A robot's climbing arm is a 20 mm square aluminium tube with an aluminium plate riveted to each side at its shoulder. The plates reach down past the tube and straddle a fixed bearing that is 20.4 mm long. Riveted straight to the tube, they would pinch it. One spacing piece is needed under each plate.

- The joint's total side play must come to 0.4 to 0.8 mm.
- Datum: the tube's front end, on its centreline. The 4 mm rivets are at 12, 44 and 87 mm, and a 10 mm cylinder pin is at 68 mm.
- The plate covers the tube's full height from 0 to 96 mm.
- The piece must not settle under the rivets; two cylinders push the pin with 400 N in all.
- Four a year.

The plates must stand 20.8 to 21.2 mm apart on a 20 mm tube, so each piece may be 0.4 to 0.6 mm thick. Sheet of 0.5 mm gives 21 mm, and 0.6 mm of play in all.

Plastic would creep under the rivets and let the joint work loose. Aluminium 5052-H32 doesn't, and against an aluminium tube and plate it sets up no corrosion.

The outline is a strip 95 x 20 mm, from 1 to 96 mm along the tube. It backs the plate over nearly all of their contact, so the rivets can't dish it. The corners have a 2 mm radius.

The holes are 4.1 mm for the rivets and 10.2 mm for the pin. Everything is flat, so laser cutting finishes it.

The part in build123d (millimetres):

```python
"""Shoulder shim.

Drawn where it sits in the robot's side view, x rearward and y up: the tube's front end, the datum, is at (-424, 574), and the tube rises 2.7 degrees toward the rear.
"""

import math
from functools import cache
from build123d import *

SHIM = 0.5
TUBE = 20
RIVET_HOLE = {4: 4.1, 5: 5.1}
LARGE_PIN = 10
PIN_PLAY = 0.2


def toward(start, angle, along, across=0):
    """The point so far along a line that leaves start at that angle, and so far to its left."""
    a = math.radians(angle)
    return (start[0] + along * math.cos(a) - across * math.sin(a), start[1] + along * math.sin(a) + across * math.cos(a))


LOWER_START = (-424, 574)
LOWER_TILT = 2.7
SHOULDER_RIVETS = (12, 44, 87)
SHOULDER_PIN_ALONG = 68
SHOULDER_PIN = toward(LOWER_START, LOWER_TILT, SHOULDER_PIN_ALONG)


def outline(points):
    """A face through corners (u, v) or (u, v, radius)."""
    corners, edges = [], []
    for k, (u, v, *radius) in enumerate(points):
        here = Vector(u, v)
        back, ahead = ((Vector(*points[j % len(points)][:2]) - here).normalized() for j in (k - 1, k + 1))
        half = math.radians(back.get_angle(ahead)) / 2
        if radius and radius[0]:
            r = radius[0]
            corners.append([here + back * (r / math.tan(half)), here + (back + ahead).normalized() * (r / math.sin(half) - r), here + ahead * (r / math.tan(half))])
        else:
            corners.append([here])
    for corner, following in zip(corners, corners[1:] + corners[:1]):
        if len(corner) == 3:
            edges.append(Edge.make_three_point_arc(*corner))
        if (following[0] - corner[-1]).length > 1e-5:
            edges.append(Edge.make_line(corner[-1], following[0]))
    face = Face(Wire(edges))
    return face if face.normal_at().Z > 0 else -face


def cut_circles(points, d):
    with Locations(*points):
        Circle(d / 2, mode=Mode.SUBTRACT)


SHOULDER_POINTS = [toward(LOWER_START, LOWER_TILT, s) for s in SHOULDER_RIVETS]


def gusset_shim(start, tilt, span, rivets, pin, d):
    """Lies under a gusset, and gives the joint its side play."""
    with BuildPart() as shim:
        with BuildSketch():
            add(outline([(*toward(start, tilt, s, t * TUBE / 2), 2) for s, t in zip(span + span[::-1], (-1, -1, 1, 1))]))
            cut_circles(rivets, RIVET_HOLE[4])
            cut_circles([pin], d + PIN_PLAY)
        extrude(amount=SHIM)
    return shim.part


@cache
def make_shoulder_shim():
    return gusset_shim(LOWER_START, LOWER_TILT, (1, 96), SHOULDER_POINTS, SHOULDER_PIN, LARGE_PIN)


result = make_shoulder_shim()
```
